We need a cap for the lamp head of a wafer pre-aligner. It hides the lamp's board and wires and is lowered on from above.

Datum: the middle of the lamp housing's underside. The housing is 113.8 x 38.6 x 22 mm high, with upright corners of 7 mm radius. It has M3 threads in its ends, 17.5 mm up: one on the centre line at the wafer's end, two at ±8 mm at the other. On top lies a circuit board 34 mm wide, and its wires arch 16 mm above the housing. The bushes of the diffuser hang 3.7 mm below the underside and should be shielded from the side. A post, 12 mm wide, comes up under the far end, its outer face 57 mm from the middle. It is let into a step in the housing and ends 9.5 mm above the underside.

The cap may reach 7.2 mm below the datum, where the robot's free room begins, and 83.5 mm above it. The fitter needs both hands for the screws, so it must stay up by itself. It is wiped with diluted isopropanol in a clean room. 400 a year, without money for a die.

Without a die, the cap is milled from solid 6061 and anodised. It measures 119 x 44 x 50 mm, with its upright and top edges rounded to 5 mm. Its rim hangs 4 mm below the housing, 0.3 mm past the bushes, and stays out of the robot's room.

The walls are 2.5 mm, since a countersunk M3 head needs 1.86 mm of depth. The roof is 4 mm: with a 5 mm rounding outside, that leaves 2.3 mm of metal at the end edges, where a 2.5 mm roof would leave 1.5.

The pocket is 39 mm wide round the housing and 36 mm above it, which still clears the 34 mm board. The step forms a ledge on each long side, by which the cap rests on the housing while the screws go in. Screwed home, it stands 0.1 mm higher, so the ledges don't fight the screws.

Above the housing 20 mm is free for the wires. Pocket corners of 6.5 mm radius let a 12 mm cutter do the 46 mm depth.

The pocket's far end lies 57 mm from the middle, and so does the post's outer face, which would leave the cap no play there. In front of the post, the inside of that end wall is therefore milled 0.3 mm deeper, from the rim to 15 mm up; this leaves 2.2 mm of wall there and stays below the screws' seats.

CAD program (build123d, mm):

```python
"""Head cover. z = 0 is its rim, 4 mm below the lamp housing's underside."""

from build123d import *

UP, DOWN = (Align.CENTER, Align.CENTER, Align.MIN), (Align.CENTER, Align.CENTER, Align.MAX)
CLEAR = {2.5: 2.9, 3: 3.4, 4: 4.5}
SUNK_HEAD = 2.24  # ISO 10642: the head's diameter over the thread's
BASE_Z = 21  # height of the pre-aligner's mounting face
BODY_H = 233
TOP_Z = BASE_Z + BODY_H
HEAD_L = 119
HEAD_W = 44
HEAD_H = 50
HEAD_R = 5
HEAD_GAP = 29.5
HEAD_WALL = 2.5
HEAD_ROOF = 4
HEAD_LEDGE = 1.5
HEAD_POCKET_R = 6.5
HEAD_PLAY = 0.2
POST_RELIEF = 0.3  # depth into the end wall
POST_RELIEF_W = 27  # with its round corners; the flat between them is 14 wide, for a post of 12
POST_RELIEF_H = 15
HEAD_Z = TOP_Z + HEAD_GAP
HEAD_SCREW_Z = HEAD_Z + 21.5
HEAD_SCREWS = [(-1, 0), (1, -8), (1, 8)]  # end and y
LAMP_Z = HEAD_Z + 4
LAMP_H = 22
HEAD_SEAT = LAMP_Z + LAMP_H + HEAD_PLAY / 2 - HEAD_Z


def facing(point, way):
    """A place whose z axis points the given way."""
    return Plane(origin=point, z_dir=way).location


def bore(d, depth):
    Cylinder(d / 2, depth, align=DOWN, mode=Mode.SUBTRACT)


def countersink(d, depth):
    """The clearance hole and seat of an ISO 10642 screw."""
    bore(CLEAR[d], depth)
    Cone(d / 2, SUNK_HEAD * d / 2, (SUNK_HEAD - 1) * d / 2, align=DOWN, mode=Mode.SUBTRACT)


with BuildPart() as cover:
    Box(HEAD_L, HEAD_W, HEAD_H, align=UP)
    fillet(cover.edges().filter_by(Axis.Z) + cover.edges().group_by(Axis.Z)[-1], HEAD_R)
    with BuildSketch():
        RectangleRounded(HEAD_L - 2 * HEAD_WALL, HEAD_W - 2 * HEAD_WALL, HEAD_POCKET_R)
    extrude(amount=HEAD_SEAT, mode=Mode.SUBTRACT)
    with BuildSketch():  # the room for board and plug leaves a ledge on each side, by which the cover rests on the lamp housing until it is screwed
        RectangleRounded(HEAD_L - 2 * HEAD_WALL, HEAD_W - 2 * (HEAD_WALL + HEAD_LEDGE), HEAD_POCKET_R)
    extrude(amount=HEAD_H - HEAD_ROOF, mode=Mode.SUBTRACT)
    with BuildSketch():  # a relief in the far end wall gives the post play
        with Locations((HEAD_L / 2 - HEAD_WALL + POST_RELIEF, 0)):
            RectangleRounded(POST_RELIEF_W, POST_RELIEF_W, HEAD_POCKET_R, align=(Align.MAX, Align.CENTER))
    extrude(amount=POST_RELIEF_H, mode=Mode.SUBTRACT)
    with Locations(*[facing((s * HEAD_L / 2, y, HEAD_SCREW_Z - HEAD_Z), (s, 0, 0)) for s, y in HEAD_SCREWS]):
        countersink(3, HEAD_WALL)

result = cover.part
```
